Design the plug end of a drone's removable arm. Zero is the joint face, with the hull on the negative side.

Hull: a bore of 38 mm, open to -35.5, with a 3 mm key pin standing into it at -23. Allow 3.5 mm at the bottom for connector rims. Arm: a tube of 40 mm outside and 39 mm inside, starting at +4, with four M3 screws through its wall at +29, the nearest two 45 degrees to either side of the key. Clockwise and anticlockwise arms are keyed 90 degrees apart, and the same part must serve both. A nut with an M45 x 1.5 thread and a 40.5 mm lip pushes against the arm side of the joint and must be able to catch something there.

A contact insert, 34.8 mm across and 17.5 mm long with a 37 mm rim, sits in the hull end. A lug on its side, 3 mm wide, lies from -21 to -19 in line with the key and must keep the insert from turning. A cable plug of 15.5 x 8.2 mm is fed right through before that. The motor pulls with 60 N, 481 mm out. The joint must keep rain out and the motor upright. We need 1,800 a year.

The joint carries 60 N x 0.481 m = 29 N m, so a long pilot takes it and the nut only holds it shut. The pilot is 32 mm long and turned 0.09 mm under the bore; hard coat on both parts leaves 0.04 mm of play.

A flange, 43 mm across and 4 mm thick, passes the nut's thread and catches its lip. Behind it a seat of 38.6 mm runs 34 mm into the tube, with 0.2 mm all round for epoxy. Pilot, groove and flange face are cut in one chucking from 6061 tube, so they run true.

The bore is 35 mm for the insert and 36.6 mm in the seat. Two bands of 33 mm thicken the wall: one under flange and O-ring groove, one where the M3 threads need depth. The 1 mm wall of the seat sees at most 29,000 / 1,082 = 27 MPa.

The groove squeezes a 1.5 mm O-ring by about a quarter. A slot 3.1 mm wide, open at the end, takes the key and, beyond it, the insert's lug.

The part in OpenSCAD (millimetres):

```openscad
// Spigot. z = 0 at the joint face, with the hull toward -z.

$fn = 96;

BOND = 0.2;  // epoxy line
LEAD_IN = 0.5;
STUB_END = 309;
ARM_SCREW_X = 348;
RADIAL_SCREWS = 4;
ARM_D = 40;
ARM_WALL = 0.5;
THREAD_L = 10;
PILOT_D = 38;
PILOT_L = 32;
PILOT_PLAY = 0.09;  // the hard coat leaves 0.04 of the play
FLANGE_D = 43;
FLANGE_T = 4;
FLANGE_EDGE = 0.3;
SPIGOT_SEAT_L = 34;
// two bands thicken the wall, under seal and flange and for the screws' threads
PLUG_BORE = 35;
SPIGOT_BORE = 36.6;
BAND_BORE = 33;
BAND_W = 7;
SEAL_GROOVE_D = 35.7;
SEAL_GROOVE_W = 2;
SEAL_DEPTH = 5;
PIN_D = 3;
KEY_X = 296;
KEY_SLOT = 3.1;
KEY_TURN = 45;  // from the key to the screw on either side, so that one part serves arms of both hands; an arm in a place of the other hand lies on its side
LUG_L = 2;
JOINT_X = STUB_END + THREAD_L;
ARM_SEAT_D = ARM_D - 2 * (ARM_WALL + BOND);
SEAL_BAND_Z = [-SEAL_DEPTH - 2 * SEAL_GROOVE_W, FLANGE_T + 1];
BAND_Z = [ARM_SCREW_X - JOINT_X - BAND_W / 2, ARM_SCREW_X - JOINT_X + BAND_W / 2];
KEY_CLEAR_Z = KEY_X - JOINT_X + PIN_D / 2 + LEAD_IN;
KEY_SLOT_END = KEY_CLEAR_Z + LUG_L;

pilot = (PILOT_D - PILOT_PLAY) / 2;
seat = ARM_SEAT_D / 2;
bore = PLUG_BORE / 2;
groove = SEAL_GROOVE_D / 2;
end = FLANGE_T + SPIGOT_SEAT_L;
c = LEAD_IN;
flange = FLANGE_D / 2;
wide = SPIGOT_BORE / 2;
band = BAND_BORE / 2;
low = -SEAL_DEPTH - SEAL_GROOVE_W / 2;
high = -SEAL_DEPTH + SEAL_GROOVE_W / 2;

// The turned piece's half section as [r, z].
module half_section() {
    polygon([
        [bore + FLANGE_EDGE, -PILOT_L],
        [pilot - c, -PILOT_L],
        [pilot, 2 * c - PILOT_L],
        [pilot, low],
        [groove, low],
        [groove, high],
        [pilot, high],
        [pilot, 0],
        [flange, 0],
        [flange, FLANGE_T - FLANGE_EDGE],
        [flange - FLANGE_EDGE, FLANGE_T],
        [seat, FLANGE_T],
        [seat, end - 2 * c],
        [seat - c, end],
        [wide, end],
        [wide, BAND_Z[1]],
        [band, BAND_Z[1]],
        [band, BAND_Z[0]],
        [wide, BAND_Z[0]],
        [wide, SEAL_BAND_Z[1]],
        [band, SEAL_BAND_Z[1]],
        [band, SEAL_BAND_Z[0]],
        [bore, SEAL_BAND_Z[0]],
        [bore, FLANGE_EDGE - PILOT_L]
    ]);
}

module radial_screws() {
    translate([0, 0, ARM_SCREW_X - JOINT_X])
        for (i = [0 : RADIAL_SCREWS - 1])
            rotate([0, 0, KEY_TURN + i * 360 / RADIAL_SCREWS])
                rotate([0, 90, 0])
                    cylinder(d = 3, h = ARM_SEAT_D);
}

// Open at the pilot's end, on the +x side only.
module key_slot() {
    rotate([90, 0, 90])
        linear_extrude(PILOT_D)
            hull()
                for (z = [-PILOT_L - KEY_SLOT, KEY_SLOT_END])
                    translate([0, z])
                        circle(d = KEY_SLOT);
}

difference() {
    rotate_extrude() half_section();
    radial_screws();
    key_slot();
}
```
